Water arrives along a horizontal axis and must leave square to it; this piece turns the stream and is also the journal on which a fire nozzle tilts from 30 to 75°. From the crossing of tilt axis and jet line, the housing's mouth (137 mm outside, bored 121, then 98 to a depth of 93) lies 66 mm along the tilt axis; inward from it are seals at 6 and 86, rows of 7.94 mm balls at 17 and 43, a Hall switch at 30, an M8 stop screw at 55.5 (67° and 22° behind straight down, the jet pointing forward) and, from 61, a drive wheel 18 wide, bored 98, with four 4 mm dowels on a 104.6 circle (two opposite pairs, each 30° apart), while the nozzle's socket (102, then 96, 39 deep) starts 93 mm along the jet with two 6 mm dowels 17 in, square to the tilt axis and 50 to each side of the jet line. It carries 80 L/s at 1.0 MPa, 3.6 kN of recoil and 200 N m of drive torque outdoors; 150 a year.

Elbow, journal and nozzle stub are one A356-T6 casting, made in sand over one core. The stop notch is then milled in the same piece that aims the jet, and no joint can put the stops askew.

The bore is 86 throughout, which gives 13.8 m/s. It leaves 3.6 mm of wall at the thinnest places: under the water seal's groove and behind the nozzle's dowels. The pipe is 106 outside. Recoil bends the journal most at the first row of balls, 17 mm inside the housing's mouth, where the race leaves it 113 outside, with 3.6 kN × 83 mm = 299 N m, about 3 MPa.

The space to the mouth allows a bend of 54 radius. A shroud, 138 across, covers the mouth against dirt. Lands, grooves and both races are turned in soft jaws, and magnets sit 2° before each stop.

The stub has a 102 pilot and a 96 seal land. Pressure pushes the nozzle off with 7.2 kN, so two straight notches take a dowel each. They are 6.8 wide, because they and the dowel holes come from different set-ups.

The model, in build123d:

```python
"""Outlet elbow."""

from collections import namedtuple
from math import cos, radians, sin, tan
from build123d import *

X, Y, Z = Vector(1, 0, 0), Vector(0, 1, 0), Vector(0, 0, 1)
POINT = 0.3  # length of a drill's point, in diameters
CUT = Mode.SUBTRACT
Bore = namedtuple("Bore", "at along d depth tap pitch kind", defaults=(0, 0, "drill"))  # tap: depth of thread; kind: drill, ream or flat


def reamed(at, along, d, depth):
    return Bore(at, along, d, depth, kind="ream")


def tight(at, along, d, depth):
    """Reamed under size, for a pin or bush that is pressed in."""
    return reamed(at, along, round(d - (0.02 if d <= 4 else 0.03), 2), depth)


def polar(r, angle, z=0.0):
    return Vector(r * cos(radians(angle)), r * sin(radians(angle)), z)


def frame(at, z_dir, x_dir=None):
    return Location(Plane(Vector(at), x_dir=x_dir, z_dir=Vector(z_dir)))


def point(place, *at):
    return (place * Pos(*at)).position


def way(place, direction):
    return point(place, Vector(direction)) - place.position


def half(profile):
    """Half section of a round piece through (diameter, z)."""
    return Face(Wire.make_polygon([(d / 2, 0, z) for d, z in profile]))


def outline(corners, radius=0, z=0):
    face = Face(Wire.make_polygon([(x, y, z) for x, y in corners]))
    face = face if face.normal_at().Z > 0 else -face
    return face.fillet_2d(radius, face.vertices()) if radius else face


def oblong(x0, x1, y0, y1, radius=0, z=0):
    return outline([(x0, y0), (x1, y0), (x1, y1), (x0, y1)], radius, z)


def arc_slot(r, a0, a1, width, z=0):
    m, w = (a0 + a1) / 2, width / 2
    return Face(Wire([Edge.make_three_point_arc(polar(r + w, a0, z), polar(r + w, m, z), polar(r + w, a1, z)),
                      Edge.make_three_point_arc(polar(r + w, a1, z), polar(r, a1, z) + polar(w, a1 + 90), polar(r - w, a1, z)),
                      Edge.make_three_point_arc(polar(r - w, a1, z), polar(r - w, m, z), polar(r - w, a0, z)),
                      Edge.make_three_point_arc(polar(r - w, a0, z), polar(r, a0, z) + polar(w, a0 - 90), polar(r + w, a0, z))]))


def tube(d, bore, z0, z1):
    return Solid.revolve(half([(bore, z0), (d, z0), (d, z1), (bore, z1)]), 360, Axis.Z)


def spun(profile):
    return Solid.revolve(half(profile), 360, Axis.Z)


def turned(outside, inside=None, grooves=()):
    """Revolves a profile; both lists run from low z to high z. Grooves: (from diameter, to diameter, z0, z1)."""
    inside = inside or [(0, outside[0][1]), (0, outside[-1][1])]
    revolve(half([*outside, *inside[::-1]]), Axis.Z)
    for top, floor, z0, z1 in grooves:
        over = top + (0.6 if top > floor else -0.6)
        add(tube(max(over, floor), min(over, floor), z0, z1), mode=CUT)


def drilled(holes):
    """Drills, taps, reams and spot-faces; threads are plain, at their major diameter."""
    tools = []
    for h in holes:
        core = h.d - h.pitch
        steps = [(h.d, h.tap), (core, h.tap)] if 0 < h.tap < h.depth else []
        end = core if steps else h.d
        tip = 0 if h.kind == "flat" else POINT * end
        tools.append(frame(h.at, h.along) * spun([(0, -0.01), (h.d, -0.01), *steps, (end, h.depth), (0, h.depth + tip)]))
    for tool in tools:
        add(tool, mode=CUT)


def pipe(corners, radii, d):
    """A round section led through straights and bends."""
    corners, edges = [Vector(c) for c in corners], []
    here = corners[0]
    for a, b, c, r in zip(corners, corners[1:], corners[2:], radii):
        u, v = (b - a).normalized(), (c - b).normalized()
        if (b - u * r - here).length > 1e-6:
            edges.append(Edge.make_line(here, b - u * r))
        edges.append(Edge.make_tangent_arc(b - u * r, u, b + v * r))
        here = b + v * r
    if (corners[-1] - here).length > 1e-6:
        edges.append(Edge.make_line(here, corners[-1]))
    return Solid.sweep(Face(Wire.make_circle(d / 2, Plane(corners[0], z_dir=corners[1] - corners[0]))), Wire(edges))


PAN, PAN_SWING = 5, 45
ELEVATION, LOWEST = 75, 30
PAN_Z = 225
TILT_X, TILT_Z, TILT_Y, JET_Y = -204, 173, 43, -23  # tilt axis, mouth of its housing, jet line
WORM_SLOPE = 22  # the housing's stop screw stands this far behind straight down
TURRET = Rot(0, 0, PAN)
NOZZLE = TURRET * Pos(TILT_X, JET_Y, TILT_Z) * Rot(0, ELEVATION - 90, 0)
SWIVELS = [TURRET * Pos(0, 0, PAN_Z), TURRET * frame((TILT_X, TILT_Y, TILT_Z), Y, (-sin(radians(WORM_SLOPE)), 0, cos(radians(WORM_SLOPE))))]
GLAND_DEPTH = 2.4
GLAND_WIDTH = 4


def gland(d, z, inside=False):
    return (d, d + (2 if inside else -2) * GLAND_DEPTH, z - GLAND_WIDTH / 2, z + GLAND_WIDTH / 2)


KEEPER_D = 6
KEEPER_BITE = 4
KEEPER_PLAY = 0.4  # to each wall and to the floor of a notch: hole and bore are cut in different set-ups, up to 0.2 apart; the water takes it up
KEEPER_NOTCH = KEEPER_D + 2 * KEEPER_PLAY
BORE = 86
STUB_PILOT = 102
STUB_STEP = 27
STUB_SEAL = 96
STUB_LENGTH = 38
STUB_KEEPER_Z = 17
STUB_PLAY, LEAD_IN = 0.06, 1 / tan(radians(30))  # an O-ring's lead-in is 1 deep and this long
STUB = [(STUB_PILOT - STUB_PLAY, 0), (STUB_PILOT - STUB_PLAY, STUB_STEP - 0.5 * LEAD_IN), (STUB_PILOT - STUB_PLAY - 1, STUB_STEP),
        (STUB_SEAL - STUB_PLAY, STUB_STEP), (STUB_SEAL - STUB_PLAY, STUB_LENGTH - LEAD_IN), (STUB_SEAL - STUB_PLAY - 2, STUB_LENGTH)]


def keeper_notches(d, z):
    """Two straight notches in a pilot of diameter d, by which the dowels hold it in and clock it."""
    return [oblong(-d / 2, d / 2, side * (d / 2 - KEEPER_BITE - KEEPER_PLAY), side * d, z=z - KEEPER_NOTCH / 2) for side in (-1, 1)]


HOUSING_D = 140
LAND, SEAL_D, LAND_PLAY, SPIGOT_END, SPIGOT_FLANGE = 121, 98, 0.4, 92, 12
RACE_R = 4
RACES = (17, 43)
DUST_Z = 6
SEAL_Z = 86
NIPPLE_Z = 30
WORM_Z = 70
WHEEL_WIDTH = 18
WHEEL_Z = WORM_Z - WHEEL_WIDTH / 2
HALL_ANGLE = 45
SPIGOT_TURNS = [-PAN, 180 + (ELEVATION - LOWEST) / 2]  # in their housings
STOP_NOTCHES = [(180, PAN_SWING), (0, (ELEVATION - LOWEST) / 2)]  # middle, half length: pan, tilt
NOTCH_WIDTH = 10
NOTCH_DEPTH = 10.5
MAGNET_ANGLES = [[180 + HALL_ANGLE + s * (PAN_SWING - 2) for s in (-1, 1)], [-HALL_ANGLE + s * ((ELEVATION - LOWEST) / 2 - 2) for s in (-1, 1)]]
WHEEL_PINS = [polar(52.3, a) for a in (75, 105, 255, 285)]
JOURNAL = [(LAND - LAND_PLAY, -1), (LAND - LAND_PLAY, WHEEL_Z - 2), (LAND - LAND_PLAY - 4, WHEEL_Z), (SEAL_D + 0.1, WHEEL_Z), (SEAL_D + 0.1, WHEEL_Z + WHEEL_WIDTH - 1),
           (SEAL_D - LAND_PLAY, WHEEL_Z + WHEEL_WIDTH), (SEAL_D - LAND_PLAY, SPIGOT_END - 2), (SEAL_D - 1.5, SPIGOT_END)]
JOURNAL_GLANDS = [gland(LAND, DUST_Z), gland(SEAL_D, SEAL_Z)]
WHEEL_DOWEL_HOLES = [tight(p + Z * WHEEL_Z, -Z, 4, 10) for p in WHEEL_PINS]
MAGNET_HOLES = [[Bore(polar(LAND / 2, a, NIPPLE_Z), -polar(1, a), 6.1, 3.6) for a in angles] for angles in MAGNET_ANGLES]


def races():
    return [Solid.make_torus(LAND / 2, RACE_R, Plane((0, 0, z))) for z in RACES]


def stop_notch(i):
    middle, length = STOP_NOTCHES[i]
    return arc_slot(LAND / 2, middle - length, middle + length, NOTCH_WIDTH, WHEEL_Z - NOTCH_DEPTH)


OUTLET_D, OUTLET_R, COLLAR_Z = 106, TILT_Y - SPIGOT_FLANGE - JET_Y, 93
OUTLET = NOZZLE * frame((0, 0, 0), X, Y)  # x along the tilt axis, y along the jet
OUTLET_SWIVEL, OUTLET_STUB = OUTLET.inverse() * SWIVELS[1] * Rot(0, 0, SPIGOT_TURNS[1]), OUTLET.inverse() * NOZZLE * Pos(0, 0, COLLAR_Z)
SHROUD_D, SHROUD_BACK = HOUSING_D - 2, -32  # it covers the housing's mouth, and runs out into the bend
SHROUD = [(SHROUD_D - 50, SHROUD_BACK), (SHROUD_D, 2 - SPIGOT_FLANGE), (SHROUD_D, -1.5), (SHROUD_D - 1, -1)]


def carried(place, holes):
    return [h._replace(at=point(place, h.at), along=way(place, h.along)) for h in holes]


OUTLET_DOWEL_HOLES, OUTLET_MAGNET_HOLES = (carried(OUTLET_SWIVEL, holes) for holes in (WHEEL_DOWEL_HOLES, MAGNET_HOLES[1]))


def outlet_path(past_swivel, past_stub):
    return [(OUTLET_R + past_swivel, 0, 0), (0, 0, 0), (0, COLLAR_Z + past_stub, 0)], [OUTLET_R]


with BuildPart() as journal:
    turned([*SHROUD, *JOURNAL], grooves=JOURNAL_GLANDS)
    add(races(), mode=CUT)
    extrude(stop_notch(1), NOTCH_DEPTH + 1, dir=Z, mode=CUT)
with BuildPart() as stub:
    turned(STUB)
    extrude(keeper_notches(STUB_PILOT, STUB_KEEPER_Z), KEEPER_NOTCH, dir=Z, mode=CUT)
with BuildPart() as elbow:
    add([pipe(*outlet_path(0, 0), OUTLET_D), OUTLET_SWIVEL * journal.part, OUTLET_STUB * stub.part])
    add(pipe(*outlet_path(SPIGOT_FLANGE + SPIGOT_END + 1, STUB_LENGTH + 1), BORE), mode=CUT)
    drilled(OUTLET_DOWEL_HOLES + OUTLET_MAGNET_HOLES)

result = elbow.part
```
